- Closes the rear of a drone's fuselage, lets cooling air out but keeps rain from the boards, holds the compass and retains the battery pack.
- Datum: fuselage centre, x aft, z from the hull's seam.
- Hull: 55 wide, floor at z -35. The joint slants from x 87 at the floor to x 105.5 at z -22, then rises upright.
- Cross beam: z -3.5 to 8.5, rear face at x 119, M2.5 threads at y ±7, z 1.5.
- Arm forks: radius 10 about x 116, y ±26; their pins reach down to z -12.
- Pack: underside at z 15.5. Its rail, 16 wide, reaches down to z 12.65 and slides in from aft. A sprung latch, 8 wide, with a 0.5 chamfer at the foot of its aft face, drops to z 10.3 between x 115 and 121, and pulls aft with up to 30 N.
- Compass board: underside at z -27.5, screws at x 99, y ±6.
- 100 a year.

Air needs a crooked way out and the rail an open channel, all in one small shell. Sintered PA12 gives both without tooling, and nylon doesn't disturb the compass.

Air passes over a weir that rises to z -17, under a baffle that hangs to z -26, and out through three slots. Rain that enters the slots falls between the two and leaves by a 3 mm drain.

Above z -12.3 the body narrows to a neck 31 mm wide. That clears the forks by 0.5 mm and their pins by 0.3. The neck wraps the beam, and two screws pull it against the beam's rear face.

The channel gives the rail 0.35 mm each side and flares by 2.1 mm a side towards its mouth, so the pack finds its way in. The latch falls into a pocket; its 30 N bears on about 12 mm² below the channel's floor, 2.5 MPa. Two bosses carry the compass.

CAD program (CadQuery, mm):

```python
"""Tail."""

import cadquery as cq

SIDES = (1, -1)
WALL = 1.4
HULL_WALL = 1.2
GAP = 0.2  # between shells
PILOT = 1.7
CLEAR_M25 = 2.9
BOSS = 5.5
END_X = 100  # centre of the round end
HULL_HALF, HULL_Z, BILGE_Z, FLOOR_HALF = 27.5, -35, -9, 8
SPLIT_X, SPLIT_Z, SPLIT_FOOT = 105.5, -22, 87  # joint between the hull and its black ends
COVER_TOP = 15.5
NOSE_HALF, NOSE_SCREW_Y, NOSE_SEAT = 15.5, 7, 122.5
VENT_Z, BAFFLE_X, BAFFLE_FOOT, WEIR_X, WEIR_TOP, BAFFLE_T = (-16, -19.5, -23), 116, -26, 111, -17, 1
DECK_SCREW_Z = 1.5
BEAM_Z = -3.5
BEAM_H = 12
BEAM_FRONT = 3
HINGE_X = 116
HINGE_Z = BEAM_Z + BEAM_H / 2
PIN_TAIL = 2
EAR_Z = 12.5
RAIL_HALF = 8
RAIL_Z = 12.65
RAIL_PLAY = 0.35
RAIL_FLARE = 2
LATCH_X = -118
LATCH_TIP = 10.3
COMPASS_X = 102.5
COMPASS_Z = -27.5
COMPASS_SCREWS = [(-3.5, 6), (-3.5, -6)]


def block(xs, ys, zs):
    return cq.Workplane("XY", origin=(min(xs), min(ys), min(zs))).box(
        abs(xs[1] - xs[0]), abs(ys[1] - ys[0]), abs(zs[1] - zs[0]), centered=False
    )


def posts(d, places, z0, z1):
    return cq.Workplane("XY", origin=(0, 0, z0)).pushPoints(places).circle(d / 2).extrude(z1 - z0)


def half_section(inset, top):
    """One half of the hull's cross-section, with an elliptical bilge."""
    half, floor = HULL_HALF - inset, HULL_Z + inset
    return (
        cq.Workplane("YZ", origin=(END_X, 0, 0))
        .moveTo(0, floor)
        .lineTo(FLOOR_HALF, floor)
        .ellipseArc(half - FLOOR_HALF, BILGE_Z - floor, 270, 360)
        .lineTo(half, top)
        .lineTo(0, top)
        .close()
    )


def tub(inset, top):
    """The hull's body with its round rear end."""
    side = half_section(inset, top).extrude(-2 * END_X)
    end = half_section(inset, top).revolve(180, (0, 0, 0), (0, -1, 0))
    return side.union(side.mirror("XZ")).union(end)


def end_zone(gap):
    """All that lies beyond the slanted joint at the hull's rear."""
    run = SPLIT_X - SPLIT_FOOT
    low = 2 * HULL_Z - SPLIT_Z
    return (
        cq.Workplane("XZ")
        .polyline([(SPLIT_FOOT - run + gap, low), (140, low), (140, 30), (SPLIT_X + gap, 30), (SPLIT_X + gap, SPLIT_Z)])
        .close()
        .extrude(40, both=True)
    )


def hull_end():
    """The black end of the fuselage. Its neck rises between the arms' forks and covers the hinge beam."""
    shoulder, roof, seat = HINGE_Z - EAR_Z - PIN_TAIL - 0.3, BEAM_Z + BEAM_H + GAP, HINGE_X + BEAM_FRONT
    room = tub(HULL_WALL, roof)
    for s in SIDES:
        room = room.cut(block((80, 130), (s * (NOSE_HALF - WALL), s * 30), (shoulder - WALL, 20)))
    room = room.cut(block((seat, 130), (-20, 20), (BEAM_Z - 1, 20)))
    # On its way out the air goes over a weir and under a baffle to the vents; rain that comes in falls between the two
    room = room.cut(block((BAFFLE_X, BAFFLE_X + BAFFLE_T), (-30, 30), (BAFFLE_FOOT, BEAM_Z - GAP)))
    room = room.cut(block((WEIR_X, WEIR_X + BAFFLE_T), (-30, 30), (-45, WEIR_TOP)))

    part = tub(0, COVER_TOP).intersect(end_zone(GAP)).cut(room)
    for s in SIDES:
        part = part.cut(block((100, 130), (s * NOSE_HALF, s * 30), (shoulder, 20)))
    nose_screws = [(s * NOSE_SCREW_Y, DECK_SCREW_Z) for s in SIDES]
    for d, start in ((CLEAR_M25, seat - 1), (5.2, NOSE_SEAT)):
        part = part.cut(
            cq.Workplane("YZ", origin=(start, 0, 0)).pushPoints(nose_screws).circle(d / 2).extrude(130 - start)
        )
    beam = (
        cq.Workplane("XY", origin=(0, 0, BEAM_Z - GAP))
        .polyline([(100, -20), (126, -20), (126, -15.6), (seat, -11), (seat, 11), (126, 15.6), (126, 20), (100, 20)])
        .close()
        .extrude(BEAM_H + 2 * GAP)
    )
    part = part.cut(beam)
    # Cooling air comes in at the nose and leaves at the tail; each end has a drain
    vents = (
        cq.Workplane("YZ", origin=(BAFFLE_X + 2 * BAFFLE_T, 0, 0))
        .pushPoints([(0, z) for z in VENT_Z])
        .slot2D(14, 1.8)
        .extrude(20)
    )
    part = part.cut(vents)
    part = part.cut(posts(3, [((WEIR_X + BAFFLE_T + BAFFLE_X) / 2, 0)], -45, BAFFLE_FOOT))
    return part.cut(block((seat, seat + 5), (-3, 3), (BEAM_Z - 2, roof)))


half, screws = RAIL_HALF + RAIL_PLAY, [(COMPASS_X + x, y) for x, y in COMPASS_SCREWS]
side = [(100, half), (112, half), (128, half + RAIL_FLARE + 0.5)]
part = hull_end()
# The pack's rail is laid in an open, flared channel, and its latch drops into the pocket
channel = (
    cq.Workplane("XY", origin=(0, 0, RAIL_Z - RAIL_PLAY))
    .polyline([(x, -y) for x, y in side] + side[::-1])
    .close()
    .extrude(5)
)
part = part.cut(channel)
part = part.cut(block((-LATCH_X - 4, -LATCH_X + 3.3), (-4.8, 4.8), (LATCH_TIP - 0.7, COVER_TOP)))
# Bosses for the compass
part = part.union(posts(BOSS, screws, HULL_Z + HULL_WALL / 2, COMPASS_Z))
part = part.cut(posts(PILOT, screws, COMPASS_Z - 5.7, COMPASS_Z))

result = part
```
